- Job: rim of the front opening of a sheet-steel electrics box on an orchard sprayer. It holds a removable cover and its seal.
- Datum: y from the box's middle, z up from the ground.
- The box inside is 496 mm wide, from z 242 to 408.5, with small bend radii at the bottom corners.
- The cover is 3 mm thick, on a 3 mm foam gasket squeezed to 2 mm. Its M8 x 16 bolts are at y -233, 0 and 233, at both z 257 and z 393, and one more is at y 233, z 322.
- A battery tray slides straight out through y 45 to 207, z 252 to 376.
- A control tray, 88 mm tall with its units, comes out through y -213 to 30. It stands at z 242 and may be lifted on the way.
- Hosed down, and opened often by rental mechanics.
- Yearly need: 400.

The cover's bolts need real thread, which the box's sheet cannot give. The rim is a flat S235 plate 8 mm thick, laser cut, then drilled and tapped M8. That gives more than six turns, and a 16 mm bolt passes right through after cover and gasket.

The uprights are 30 mm wide, which leaves an opening of 436 mm for both trays. Sill and head are only 10 mm high. The sill's top is then at z 252, level with the battery tray, so the heavy tray slides out without lifting.

A 10 mm strip has no room for a bolt, so a lug 30 mm wide and 24 mm high, strip included, stands in the middle of sill and head. The control tray overlaps the lower lug, but being light it can be lifted 25 mm over it. The lower outside corners are rounded to clear the bends.

CAD program (CadQuery, mm):

```python
"""Hull frame. Takes the front panel's bolts and gasket.

Drawn lying flat: x here is the brief's y, y is its height z, and z runs from the gasket's face into the box.
"""

import cadquery as cq

DECK_TOP = 450
TUBE = 40
DECK_UNDER = DECK_TOP - TUBE
HULL_HALF, HULL_Z, HULL_T = 250, 240, 2
ROOF_T = 1.5
HULL_FLOOR = HULL_Z + HULL_T
HULL_TOP = DECK_UNDER - ROOF_T
HULL_FRAME_T = 8
HULL_FRAME_W = 30
HULL_SILL = 10
HULL_LUG = 24
PANEL_BOLTS = [(y, z) for y in (-233, 0, 233) for z in (257, 393)] + [(233, 322)]


def both_ways(*corners):
    """The right half of an outline and its mirror image."""
    return [*corners, *[(-u, v) for u, v in reversed(corners)]]


def hatch(hole_d):
    """The rim of the hull's front opening, with a lug for a bolt in the middle of its top and bottom."""
    half, lug = HULL_HALF - HULL_T, HULL_FRAME_W / 2
    side, sill, head = half - HULL_FRAME_W, HULL_FLOOR + HULL_SILL, HULL_TOP - HULL_SILL
    lug_low, lug_high = HULL_FLOOR + HULL_LUG, HULL_TOP - HULL_LUG

    rim = (
        cq.Workplane("XY")
        .polyline(both_ways((half, HULL_FLOOR), (half, HULL_TOP)))
        .close()
        .extrude(HULL_FRAME_T)
        .edges("|Z and <Y")
        .fillet(2 * HULL_T)
    )
    lug_tips = cq.selectors.BoxSelector(
        (-lug - 1, lug_low - 1, 0), (lug + 1, lug_high + 1, HULL_FRAME_T)
    )
    opening = (
        cq.Workplane("XY")
        .polyline(both_ways((lug, lug_low), (lug, sill), (side, sill), (side, head), (lug, head), (lug, lug_high)))
        .close()
        .extrude(HULL_FRAME_T)
        .edges("|Z and (<Y or >Y)")
        .fillet(4)
        .edges("|Z")
        .edges(lug_tips)
        .fillet(8)
    )
    return (
        rim.cut(opening)
        .faces(">Z")
        .workplane(origin=(0, 0, 0))
        .pushPoints(PANEL_BOLTS)
        .hole(hole_d)
    )


frame = hatch(8)  # M8

result = frame
```
